Second-stage wheel of a compact servo. Its pinion turns above a fixed post, while its teeth must mesh beside that post. Datum: top of the wheel below it, z = 0.

- Post on the same axis: 5 mm across up to z = 1.2, then at most 3.8 mm up to z = 3.2.
- It drives a steel pinion through the pinion's nine teeth (module 0.3, shift +0.45), topped to 3.1 mm, from z = 3.2 to a step at 5.7.
- Driver: the same nine-tooth form at full height, 6.6 mm away, up to z = 1.95. Ratio 35:9.
- Above the driver, from z = 2, turns a gear of 6.32 mm diameter on the same axis. A larger wheel begins at z = 6.35.
- Stall torque 0.092 N m, with the losses of the two meshes after it; greased; low mass.
- 20,000 a year.

The teeth must sit low and the grip high, with a post between, so the wheel has a hollow hub that drops over the post. It is turned and hollowed from 7075-T6 in one chucking, broached, hobbed and hard anodised.

The 35 teeth stand at z = 0.45 to 1.55, clear of the wheel below and the gear above. The tooth force is 0.092 / 0.00525 = 17.5 N. On a 1.1 mm face that gives about 17.5 / (1.1 x 0.3 x 0.28) = 190 MPa at the root, under half the alloy's yield of about 500 MPa.

The hub is 6.4 mm across, which leaves 6.6 - 3.2 - 3.16 = 0.24 mm to the neighbouring gear. Inside it is 5.4 mm wide at the mouth and 4.2 above, so it clears both steps of the post by at least 0.2 mm.

The top 2.2 mm of the hub is broached to the pinion's tooth shape, 0.02 mm tight. It ends flush with the pinion's step.

The part in FreeCAD (millimetres):

```python
"""Wheel B. A wheel with a hollow hub, which runs round the fixed post. Heights are the servo's: the brief's z = 0 is at 16.9 here."""

import FreeCAD as App
import Part
from FreeCAD import Vector
from math import acos, cos, pi, radians, sin, tan


class Gear:
    def __init__(self, module, teeth, shift, backlash, topping=0):
        self.module = module
        self.teeth = teeth
        self.shift = shift
        self.backlash = backlash
        self.topping = topping


PRESSURE_ANGLE = 20
SHIFT = 0.45
PINION_BACKLASH, WHEEL_BACKLASH = 0.015, 0.035  # the wheels' hard coat takes up half of the sum
PINION_A, WHEEL_B = Gear(0.3, 9, SHIFT, PINION_BACKLASH, 0.04), Gear(0.3, 35, -SHIFT, WHEEL_BACKLASH)
PINION_B = PINION_A
WHEEL_B_Z = (17.35, 18.45)
CUP_D, CUP_TOP, CUP_BORE, CUP_ROOF, CUP_MOUTH_D, CUP_MOUTH_H = 6.4, 22.6, 4.2, 20.4, 5.4, 1.1  # the stepped hub of wheel B
STUB_D, SOCKET_D = 3.1, 2.3  # the wheel's own pinion: topped teeth, pressed into a broached hole
PRESS = 0.02


def level(z):
    return Vector(0, 0, z)


def polar(radius, angle):
    return Vector(radius * cos(angle), radius * sin(angle), 0)


def tip_d(gear):
    return gear.module * (gear.teeth + 2 + 2 * gear.shift) - gear.topping


def root_d(gear):
    return gear.module * (gear.teeth - 2.5 + 2 * gear.shift)


def gear_outline(gear, outside=None, inside=None):
    """Involute teeth, the first on +x, between two diameters: tip and root if none are given."""
    pressure = radians(PRESSURE_ANGLE)
    base = gear.module * gear.teeth / 2 * cos(pressure)
    tip, root = (outside or tip_d(gear)) / 2, (inside or root_d(gear)) / 2
    foot = max(base, root)

    def half_tooth(radius):
        roll = acos(min(base / radius, 1))
        thickness = pi / 2 + 2 * gear.shift * tan(pressure) - gear.backlash / gear.module
        return thickness / gear.teeth + tan(pressure) - pressure - tan(roll) + roll

    pitch = 2 * pi / gear.teeth
    edges = []
    for at in (k * pitch for k in range(gear.teeth)):
        rise = [polar(r, at - half_tooth(r)) for r in (foot, (foot + tip) / 2, tip)]
        fall = [polar(r, at + half_tooth(r)) for r in (tip, (foot + tip) / 2, foot)]
        if foot > root:
            edges.append(Part.LineSegment(polar(root, at - half_tooth(foot)), rise[0]).toShape())
        edges.append(Part.Arc(*rise).toShape())
        edges.append(Part.Arc(rise[-1], polar(tip, at), fall[0]).toShape())
        edges.append(Part.Arc(*fall).toShape())
        if foot > root:
            edges.append(Part.LineSegment(fall[-1], polar(root, at + half_tooth(foot))).toShape())
        edges.append(Part.Arc(polar(root, at + half_tooth(foot)), polar(root, at + pitch / 2), polar(root, at + pitch - half_tooth(foot))).toShape())
    return Part.Face(Part.Wire(edges))


def pinion_socket(gear, stub_d, smallest):
    """The broached hole of a wheel, which grips the topped teeth of its pinion."""
    grip = Gear(gear.module, gear.teeth, gear.shift, gear.backlash + PRESS, gear.topping)
    return gear_outline(grip, stub_d - PRESS, smallest)


low, high = WHEEL_B_Z
wheel = gear_outline(WHEEL_B).translated(level(low)).extrude(level(high - low))
wheel = wheel.fuse(Part.makeCylinder(CUP_D / 2, CUP_TOP - low, level(low))).removeSplitter()
wheel = wheel.cut(Part.makeCylinder(CUP_MOUTH_D / 2, CUP_MOUTH_H, level(low)))
wheel = wheel.cut(Part.makeCylinder(CUP_BORE / 2, CUP_ROOF - low, level(low)))
socket = pinion_socket(PINION_B, STUB_D, SOCKET_D).translated(level(CUP_ROOF))
wheel = wheel.cut(socket.extrude(level(CUP_TOP - CUP_ROOF)))

result = wheel.removeSplitter()
Part.show(result)
```
